This lid closes a field robot's electrics cabinet, flush with walls whose outer faces are 730 mm apart across and 292.5 mm apart from front to back. From the front left corner of those faces, M8 screws go into the aluminium frame at 25.5, 365 and 704.5 mm across and at 26.5 and 266 mm back, through a foam gasket 1 mm thick when squeezed; a satellite antenna stands under the middle, 4 mm below the lid, and must receive through it. The lid bears no load, but it meets sun, rain and temperature swings of 30 °C from the day it is fitted. Five are needed a year.

The antenna rules out metal, so the lid is 3 mm acrylic sheet, red, laser-cut to 730 x 292.5 mm with corners of 1 mm radius. With no load to bear, a flat sheet is enough, and five a year don't justify a mould.

Acrylic grows more than the aluminium under it, by about 0.047 mm per metre and degree. Over the 339.5 mm from the middle to the outer screws, a swing of 30 °C makes 0.48 mm. The six holes are therefore 10 mm for M8 screws, which leaves 1 mm all round, and the sheet can slide on its gasket without cracking at a hole.

The model, in CadQuery:

```python
"""Cabinet top. The origin lies midway across, 1 mm behind the front edge and at half the sheet's thickness; x runs to the right, y to the back and z up.
The brief's front left corner is at x = -365, y = -1."""

import cadquery as cq

RAIL = 45
SKIN = 3
EDGE = SKIN + RAIL / 2
CLEAR = {3: 3.4, 4: 4.5, 5: 5.5, 6: 6.6, 8: 9, 10: 11, 12: 13.5}
CROSS_U = {"A": 265, "B": 187}
CAB_W = 730
CAB_D = CROSS_U["A"] + EDGE
GASKET = 1
CAB_BACK = CAB_D + GASKET
CAB_X = CAB_W / 2 - EDGE
CAB_US = (EDGE, CROSS_U["A"])
ACRYLIC_PLAY = 1


def grid(xs, ys):
    return [(x, y) for x in xs for y in ys]


CAB_XS = (-CAB_X, 0, CAB_X)
CAB_TOP_SCREWS = grid(CAB_XS, CAB_US)


result = (
    cq.Workplane("XY", origin=(0, -GASKET, 0))
    .box(CAB_W, CAB_BACK + GASKET, SKIN, centered=(True, False, True))
    .edges("|Z")
    .fillet(1)
    .faces(">Z")
    .workplane(origin=(0, 0, 0))
    .pushPoints(CAB_TOP_SCREWS)
    .hole(CLEAR[8] + ACRYLIC_PLAY)
)
```
